The lift of a mowing carrier ends in a plate to which the mowing head or another tool of up to 350 kg is bolted. Design the plate alone.

Datum: centreline, height of the two lower pivots; sizes in mm.
- On the rear face, four 10 mm lugs for the pivots, centred at 90 and 170 each side, from 28 below to 80 above.
- Also on the rear face, two 10 mm lugs for the tilt ram, centred at 21 each side, welded from 105 to 200 above. The ram's pin is 195 above.
- On the front, the tool's flat face has M16 threads at 62 each side, 15 and 145 above.

The ram pulls its lugs rearward with up to 22.6 kN. The joint is opened outdoors to change tools. 60 a year.

The plate has to back the feet of all the lugs, so it is 360 wide and runs from 30 below the datum to 200 above. That leaves 5 mm beside the outer lugs for a weld.

The tilt ram sets the thickness. Its pin is 50 mm above the upper bolts, so it pries the lugs about their lower ends, 40 mm below those bolts. The two bolts then take 22.6 kN x 90 / 40 = 50.9 kN. The lugs are 21 mm off centre, while the bolts hold at 62 mm. Each half bends with 25.4 kN x 41 mm = 1,041 N m. Over the lugs' 95 mm of height, 12 mm plate would see 1,041,000 x 6 / (95 x 12²) = 457 MPa, and S355 yields at 355 MPa. So the plate is 20 mm thick. That brings the stress down to 164 MPa, under half of the 345 MPa at which S355 of this thickness yields, which leaves room for shocks. The lift arms' ends turn only 8 mm behind the rear face, so the extra 8 mm go forward, and the whole tool sits that much further out. M16 x 40 bolts reach 20 mm into its threads.

Bolt holes are 17 mm, so a heavy tool can be lined up by hand. The upper corners are rounded to 30 mm and the lower ones to 8. One laser-cut blank does it, flat on both sides.

The part in CadQuery (millimetres):

```python
"""Tool plate, drawn lying flat: x runs across from the centreline and y up from the ground, so the brief's datum is at y = 305."""

import cadquery as cq

SIDES = (-1, 1)
CLEAR = {3: 3.4, 4: 4.5, 5: 5.5, 6: 6.6, 8: 9, 10: 11, 12: 13.5, 16: 17}
TOOL_T = 20
TOOL_Y = 180
TOOL_Z = (275, 505)
TOOL_BOLTS = [(k * 62, z) for k in SIDES for z in (320, 450)]


result = (
    cq.Workplane("XY")
    .center(0, (TOOL_Z[0] + TOOL_Z[1]) / 2)
    .box(2 * TOOL_Y, TOOL_Z[1] - TOOL_Z[0], TOOL_T)
    .edges("|Z and <Y")
    .fillet(8)
    .edges("|Z and >Y")
    .fillet(30)
    .faces(">Z")
    .workplane(origin=(0, 0, 0))
    .pushPoints(TOOL_BOLTS)
    .hole(CLEAR[16])
)
```
